Inside a patrol robot's V-shaped sensor wing a frame carries all the instruments. This is its top member. Datum: the mast's axis, X forward. Each arm runs out at 125.5° to either side of X; u is measured along it, v across it (mm).

- Two spars lie under it, 52 to either side of each arm's middle, and end at u=478.
- Standing on it, on M4 spacers: a camera, four on a circle of 88, the first on X; lamps at u=279, v=±22; antennas at u=518, v=±22.
- Hanging from it: laser scanners on M4 studs at u=398, v=±62. Their plugs and leads rise through it between the studs.
- All leads go down the mast through a 70 grommet.
- Wing shell, inside: half-width 82 at u=470 and 71 at u=560; end at u=596.
- A person may lean on an arm: 300 N down at u=548.
- Damp air, but no direct rain; ten a year.

Everything here needs one common level, so the carrier is a single flat V, laser-cut from 4.76 mm 5052-H32. It stays bare inside the wing and welds to the spars below, which give it depth.

Each arm is 140 mm wide up to u=470. That covers both spars and leaves 5 mm of metal outside the holes for the scanners' studs. It then narrows to 72 mm at u=562, inside the shell.

Past the spars the plate works alone. There 300 N × 70 mm gives 21 N m on a section 134 mm wide. In 3.42 mm sheet, which does for the spars, that is about 80 MPa, and the metal softened by the weld may yield at only 65 MPa: a person's lean could leave the arm bent. In 4.76 mm sheet it is about 42 MPa, for 0.5 kg more. The stress is higher right at the weld; 65 / 42 leaves room for 1.5 times the mean. This place still needs a load test.

The wing's designer is asked for a grommet that suits 4.76 mm sheet, and to let the wing's top sit 1.34 mm higher on its spacers than 3.42 mm sheet would put it. Its skirt still laps the shell below by 6 mm.

A 110 × 50 mm slot at each scanner passes its plug. Standing instruments get 4.5 mm holes for screws from below. The hanging studs get self-clinching M4 nuts, since the wing's top closes over them.

The part in OpenSCAD (millimetres):

```openscad
// Wing carrier. Top plate of the frame inside the wing; camera, lamps and antennas stand on it and the lidars hang from it

$fn = 180;

CLINCH_4 = 5.4;
UNIT_PITCH = 44;
HARNESS_HOLE = 70;
CARRIER_SHEET = 4.76;  // thicker, for a person's lean past the ends of the spars
CARRIER_HALF = 70;
CARRIER_TIP = [562, 36];
SWEEP = 125.5;
TAPER = 470;
AMBER_U = 279;
LIDAR_U = 398;
GNSS_U = 518;
ARM_SCREW_V = 62;
CLEAR_4 = 4.5;
LIDAR_SLOT = [110, 50];

function unit(v) = v / norm(v);

// The arc that rounds corner p between its neighbours a and b.
function rounded(a, p, b, r) =
    let (
        u = unit(a - p),
        w = unit(b - p),
        half = acos(u * w) / 2,
        centre = p + unit(u + w) * r / sin(half),
        from = p + u * r / tan(half) - centre,
        start = atan2(from.y, from.x),
        turn = sign(cross(-u, w)) * (180 - 2 * half),
        steps = ceil($fn * abs(turn) / 360)
    )
    [for (k = [0:steps]) centre + r * [cos(start + turn * k / steps), sin(start + turn * k / steps)]];

// A closed outline through [x, y, radius] corners.
module outline(points) {
    n = len(points);
    xy = [for (p = points) [p.x, p.y]];
    polygon([
        for (i = [0:n - 1])
            each rounded(xy[(i + n - 1) % n], xy[i], xy[(i + 1) % n], points[i].z)
    ]);
}

// A corner on the arm: u along it, v off its middle, r its radius.
function on_arm(u, v, r) = [
    u * cos(SWEEP) - v * sin(SWEEP),
    u * sin(SWEEP) + v * cos(SWEEP),
    r
];

// Where the lines that run v off the middle of both arms meet; negative v is toward the nose.
function kink(v, r) = [-v / sin(SWEEP), 0, r];

module on_arms() {
    for (side = [1, -1])
        rotate(side * SWEEP)
            children();
}

module pair(diameter, u, v) {
    for (side = [-1, 1])
        translate([u, side * v])
            circle(d = diameter);
}

module slot(length, width) {
    hull()
        for (side = [-1, 1])
            translate([side * (length - width) / 2, 0])
                circle(d = width);
}

arm = [
    on_arm(TAPER, -CARRIER_HALF, 60),
    on_arm(CARRIER_TIP[0], -CARRIER_TIP[1], 15),
    on_arm(CARRIER_TIP[0], CARRIER_TIP[1], 15),
    on_arm(TAPER, CARRIER_HALF, 60)
];

linear_extrude(CARRIER_SHEET)
    difference() {
        outline([
            kink(-CARRIER_HALF, 60),
            each arm,
            kink(CARRIER_HALF, 30),
            for (i = [3:-1:0]) [arm[i].x, -arm[i].y, arm[i].z]
        ]);

        circle(d = HARNESS_HOLE);

        // Camera
        for (k = [0:3])
            rotate(90 * k)
                translate([UNIT_PITCH, 0])
                    circle(d = CLEAR_4);

        on_arms() {
            pair(CLINCH_4, LIDAR_U, ARM_SCREW_V);
            pair(CLEAR_4, AMBER_U, UNIT_PITCH / 2);  // Lamp
            pair(CLEAR_4, GNSS_U, UNIT_PITCH / 2);  // Antenna
            translate([LIDAR_U, 0])
                slot(LIDAR_SLOT[0], LIDAR_SLOT[1]);
        }
    }
```
